Shield the cutting disc of a robotic mower from above and from the sides, yet let standing grass in from the front. It travels with the cutter motor.

The datum is the underside of the motor's cup, on the cutter's axis. There are six M4 positions on a 38 mm circle. Three hold the motor, with heads 7.6 mm across and 2.2 high; the other three are yours. A rubber lip 1.6 mm thick, from 27.5 to 34 mm radius, with a sealing bead 0.4 mm high on its top, must be clamped against the cup. The disc's shaft comes through a 22 mm opening.

The blades turn at 2,800 rpm, 19 mm below the datum, and sweep 110.4 mm radius. The disc's bosses rise to 9 below. The chassis floor comes within 1 mm above the datum, and casters sweep past at 128 mm radius. The mower can push with up to 140 N against a root. Quantity: 20,000 a year.

A stiff cover of 243 mm has to fit over the disc with little height, so I mould it in PA6-GF30, 3 mm thick. The middle lies flat on the cup. Outside 25 mm radius it steps down by 1.6 mm, which clamps the rubber lip. Past 105.5 mm it slopes down to the edge. Three plain holes take my screws, and three of 9 mm clear the motor's screw heads.

A fence round the edge reaches 24 mm down, 5 mm below the blades, and leaves about 8 mm to their tips. A closed fence would press the grass flat before it is cut. So over the front 126 degrees it has 18 slots, 5.2 mm wide at the top and 5.7 mm at the foot, which let blades of grass in. They open under 40% of the front, where slots of 9 mm would open about 60%, so a trial in tall grass must show that enough gets in.

A tooth is about 9.4 mm wide and 3 mm thick at its root and 8 mm long. At 100 MPa it takes about 170 N, so one alone bears the full push of 140 N. At 5.5 mm wide and 2.5 mm thick it would take only about 70 N, and a root could break it off beside the blades. The cover's edge is 3.3 mm thick, to hold the teeth's roots.

An adult's finger sets the slots' width and the cover's size. ISO 13857 asks for 80 mm behind a slot of 8 to 10 mm, for which there is no room, but only 10 mm behind one of 4 to 6 mm. The blade tips run almost 11 mm behind the fence's face; under a cover of 234 mm it would be 6 mm. At 243 mm the cover still leaves 6 mm to the casters.

Even so, a finger can reach the blades from below, round the fence's foot. There the mower's body must keep hands away, and the disc must stop when the mower is lifted.

The model, in CadQuery:

```python
"""Blade shield. Hangs under the cup; z = 0 is its top. It steps down round the bellows' lip."""

import math
import cadquery as cq

CAST_DRAFT = 2
INSIDE = 0.5
OUTSIDE = 1.5
M4_CLEAR = 4.5
CUP_RISE = 19
BELLOWS_RIM = 2
BELLOWS_SQUEEZE = 0.4
MOTOR_PCD = 38
MOTOR_HOLES = 6
MOTOR_PILOT = 22
SHIELD_R, SHIELD_T, SHIELD_DROP, SHIELD_PAD_R = 121.5, 3, 16, 25
FENCE_BELOW, FENCE_WALL, FENCE_TEETH, FENCE_PITCH, FENCE_TOOTH = 5, 2.7, 17, 7, 9  # its fence reaches below the blades; in front it is a comb that lets the grass in, with slots under 6 mm against fingers


def slope(degrees):
    return math.tan(math.radians(degrees))


def blended(*profile):
    """A solid of revolution about z through points (r, z), with the corners rounded that are given as (r, z, radius)."""
    points = [point[:2] for point in profile]
    sketch = cq.Sketch().polygon([*points, points[0]])
    for point in profile:
        if len(point) == 3:
            corner = cq.selectors.NearestToPointSelector((point[0], point[1], 0))
            sketch = sketch.vertices(corner).fillet(point[2]).reset()
    return cq.Workplane("XZ").placeSketch(sketch).revolve(360, (0, 0, 0), (0, 1, 0))


t, knee, step = SHIELD_T, SHIELD_R - 16, BELLOWS_RIM - BELLOWS_SQUEEZE
edge = t + 0.3  # the cover's edge holds the roots of the teeth
r, foot, opening = SHIELD_R - edge / 2, -CUP_RISE - FENCE_BELOW, (FENCE_TEETH + 1) * FENCE_PITCH / 2
fence = (
    cq.Workplane("XZ")
    .polyline([
        (r - FENCE_WALL / 2 - 0.15, 1 - SHIELD_DROP),
        (r - FENCE_WALL / 2, foot),
        (r + FENCE_WALL / 2, foot),
        (r + FENCE_WALL / 2 + 0.15, 1 - SHIELD_DROP),
    ])
    .close()
    .revolve(360, (0, 0, 0), (0, 1, 0))
)

# the slots widen downward
height = 2 - SHIELD_DROP - (foot - 1)
grow = height * slope(CAST_DRAFT) - 0.3
slots = (
    cq.Workplane("XY", origin=(0, 0, foot - 1))
    .polarArray(r, 180 - opening + FENCE_PITCH / 2, FENCE_PITCH, FENCE_TEETH + 1, fill=False)
    .rect(4 * t + 2 * grow, math.radians(FENCE_PITCH) * r - FENCE_TOOTH + 2 * grow)
    .extrude(height, taper=CAST_DRAFT)
)

cover = blended(
    (MOTOR_PILOT / 2, 0),
    (SHIELD_PAD_R, 0),
    (SHIELD_PAD_R + step, -step),
    (knee, -step, OUTSIDE * t),
    (SHIELD_R - 0.5, -SHIELD_DROP + 5, OUTSIDE * t),
    (SHIELD_R, -SHIELD_DROP),
    (SHIELD_R - edge, -SHIELD_DROP),
    (SHIELD_R - t - 0.4, -SHIELD_DROP + 3.6, INSIDE * t),
    (knee - 0.7, -t - step, INSIDE * t),
    (SHIELD_PAD_R + step - 0.8, -t - step),
    (SHIELD_PAD_R - 0.8, -t),
    (MOTOR_PILOT / 2, -t),
)

screws = (
    cq.Workplane("XY")
    .polarArray(MOTOR_PCD / 2, 360 / MOTOR_HOLES, 360, MOTOR_HOLES // 2)
    .circle(M4_CLEAR / 2)
    .extrude(2 * t, both=True)
)
heads = (
    cq.Workplane("XY")
    .polarArray(MOTOR_PCD / 2, 0, 360, MOTOR_HOLES // 2)
    .circle(M4_CLEAR)
    .extrude(2 * t, both=True)
)  # clear the heads of the motor's screws

result = fence.cut(slots).union(cover).cut(screws).cut(heads)
```
